- What it does: one of two splayed front legs of a floor easel; the canvas leans on its front face.
- Datum: the foot's end, along the leg's inner face; depths from the leg's back.
- Two rails meet the inner face, with bolt lines at 276.5 and 990.4 mm and depth 11.5. Each has an M6 bolt through the leg, and 8 mm dowels 14 mm above and below it that stand out 11 mm.
- The mast between the legs has its front at depth 23. A sliding crossbar bears on the leg's front, with a 5 mm web between bar and mast.
- The canvas's top edge can be held as low as 1,050 mm, and needs the leg behind it there.
- Load: 60 N on the front face, up to 200 mm above the upper bolt.
- At most 1,350 mm long, for the parcel.
- Stands on hard indoor floors; 20,000 of this hand a year.

Mast and web fix the depth: 23 + 5 = 28 mm, so the crossbar lies on the leg while its web just fills the gap to the mast. The width is 20 mm. A dowel hole 12 mm deep then still leaves more than 5 mm of wood beyond the drill's point.

At 1,195 mm the leg backs the canvas well above its lowest held edge, and stays inside the parcel limit.

Pine is strong enough. At the upper bolt's 7 mm hole, 60 N × 200 mm over about 2,350 mm³ is 5 MPa.

The leg is sawn from planed strip with edges eased to 2 mm. The ends are rounded to 4 mm from front to back, so the leaning foot does not stand on a sharp back corner. The 6° splay also lifts the foot's outer edge by 20 × sin 6° = 2 mm: with ends square across the width, the foot would stand on the sharp inner edge of its end. The 2 mm rounding of the long edges therefore runs on round both ends, and the foot stands on a curve both ways. The right leg's designer is asked for the same rounding. Bolt and dowel holes are cut in the same set-up as the ends, which keeps their spacing true to the rails.

CAD program (OpenSCAD, mm):

```openscad
/* Left leg. */

$fn = 96;

SPLAY = 6;  // each front leg
EDGE_R = 2;  // eased edges of legs, rails and mast
END_R = 4;  // feet and leg tops
LEG_L = 1195;
LEG_D = 28;
LEG_W = 20;
LOWER_Z = 275;  // frame bolts
UPPER_Z = 985;
RAIL_T = 23;
FRAME_HOLE = 7;
DOWEL_HOLE = 8.1;
DOWEL_AT = 14;  // each side of a joint's middle
DOWEL_OUT = 11;  // glued into the end grain, from which it stands out so far
END_GAP = 1;  // a dowel's hole is so much deeper
BOLT_X = RAIL_T / 2;
eps = 0.01;

side = -1;

joints = [for (z = [LOWER_Z, UPPER_Z]) [BOLT_X, z / cos(SPLAY)]];

// Turns z into the work, away from the face at y = 0.
module inward() {
    rotate([-90 * side, 0, 0]) children();
}

// A blind hole with the drill's point, into the work from the origin.
module drill(d, depth, point = 0.18) {
    inward()
        rotate_extrude()
            polygon([
                [0, -eps],
                [d / 2, -eps],
                [d / 2, depth],
                [0, depth + point * d]
            ]);
}

// A round corner of the leg, as thick as the leg, with both rims eased.
module corner() {
    step = 360 / $fn;
    inward()
        rotate_extrude()
            polygon(concat(
                [[0, 0]],
                [for (a = [-90:step:0])
                    [END_R - EDGE_R + EDGE_R * cos(a), EDGE_R + EDGE_R * sin(a)]],
                [for (a = [0:step:90])
                    [END_R - EDGE_R + EDGE_R * cos(a), LEG_W - EDGE_R + EDGE_R * sin(a)]],
                [[0, LEG_W]]
            ));
}

// The easing runs on round the ends: the splayed foot stands on its inner edge.
module blank() {
    hull()
        for (x = [END_R, LEG_D - END_R], z = [END_R, LEG_L - END_R])
            translate([x, 0, z]) corner();
}

module leg() {
    difference() {
        blank();
        for (joint = joints)
            translate([joint[0], 0, joint[1]]) {
                for (at = [-DOWEL_AT, DOWEL_AT])
                    translate([0, 0, at]) drill(DOWEL_HOLE, DOWEL_OUT + END_GAP);
                rotate([90, 0, 0])
                    cylinder(d = FRAME_HOLE, h = 4 * LEG_W, center = true);
            }
    }
}

leg();
```
